- Job: hang the fixed end of a valve's bellows in an aluminium housing, tight against vacuum, yet free to lift off for service.
- Datum: a flat ledge in the housing, from 99.6 to 111 mm in diameter, inside a 111 mm register. Heights run upward, toward the air side.
- A flat clamping face, 110.9 mm across, presses from above at 4 mm with about 30 kN.
- A 102 x 3 mm FKM O-ring seals on the ledge and wants 20 to 25% squeeze.
- Below hangs the stainless bellows: 90 mm outside, 0.4 mm wall, with an end cuff of 87.6 mm bore, 1 mm long, whose upper end lies at −1.5 mm. It is laser welded from outside.
- A 57 mm spring passes through the middle. The bellows breathes through a slot in the clamping face that starts 38.4 mm from the axis and must stay open.
- 2,000 pieces a year.

A flat ring turned from 304 tube suits the steel bellows, and its stop face, gland and weld lip can be cut in one chucking.

- At 110.6 mm outside it drops into the 111 mm register with 0.2 mm a side.
- Outside 103 mm the underside steps up 2.3 mm. The 3 mm O-ring is squeezed by 0.7 mm, or 23%, and the inner face then stops on the ledge. As a face seal the ring does not grip the holder at service.
- That stop face has about 440 mm² after its chamfers, so 30 kN presses the aluminium with 68 MPa.
- The 84 mm bore clears the spring and uncovers the inner 3.6 mm of the breathing slot.
- Below the ledge an 87.5 mm spigot centres the cuff. The lip above it is 0.4 mm thick, like the bellows' wall, and its edge lies open to the laser.

The part in CadQuery (millimetres):

```python
"""Bellows holder."""

import cadquery as cq

MOUTH_EDGE = 0.3
REGISTER_D = 111
BELLOWS_D = 90
BELLOWS_PLY = 0.2
PLIES = 2
BELLOWS_WALL = PLIES * BELLOWS_PLY
CUFF_BORE = 87.6
CUFF_SPIGOT_L = 0.5
CUFF_STAND = 1.5
CUFF_SPIGOT_D = CUFF_BORE - 0.1
HOLDER_D, HOLDER_BORE, HOLDER_T = REGISTER_D - 0.4, 84, 4
BODY_GLAND_D = 103
BODY_GLAND_DEEP = 2.3


def half_section(*corners):
    """What a turned piece is revolved from: corners are (diameter, z)."""
    return cq.Workplane("XZ").polyline([(d / 2, z) for d, z in corners]).close()


def rims(body, *places):
    """The circular edges at (diameter, z)."""
    return body.edges("%CIRCLE").filter(
        lambda e: any(abs(2 * e.radius() - d) + abs(e.Center().z - z) < 1e-3 for d, z in places))


def weld_lip(z, way):
    """Corners of the lip and spigot on which a cuff of the bellows sits at z; way is +1 or -1, toward the bellows."""
    back, tip = z - way * BELLOWS_WALL, z + way * CUFF_SPIGOT_L
    return [(CUFF_SPIGOT_D, z - way * CUFF_STAND), (CUFF_SPIGOT_D, back), (BELLOWS_D, back), (BELLOWS_D, z), (CUFF_SPIGOT_D, z), (CUFF_SPIGOT_D, tip)]


holder = half_section((HOLDER_BORE, HOLDER_T), (HOLDER_D, HOLDER_T), (HOLDER_D, BODY_GLAND_DEEP), (BODY_GLAND_D, BODY_GLAND_DEEP),
                      (BODY_GLAND_D, 0), *weld_lip(-CUFF_STAND, -1),
                      (HOLDER_BORE, -CUFF_STAND - CUFF_SPIGOT_L)).revolve(360, (0, 0, 0), (0, 1, 0))
holder = rims(holder, (HOLDER_D, BODY_GLAND_DEEP), (BODY_GLAND_D, 0), (HOLDER_D, HOLDER_T)).chamfer(MOUTH_EDGE)

result = holder
```
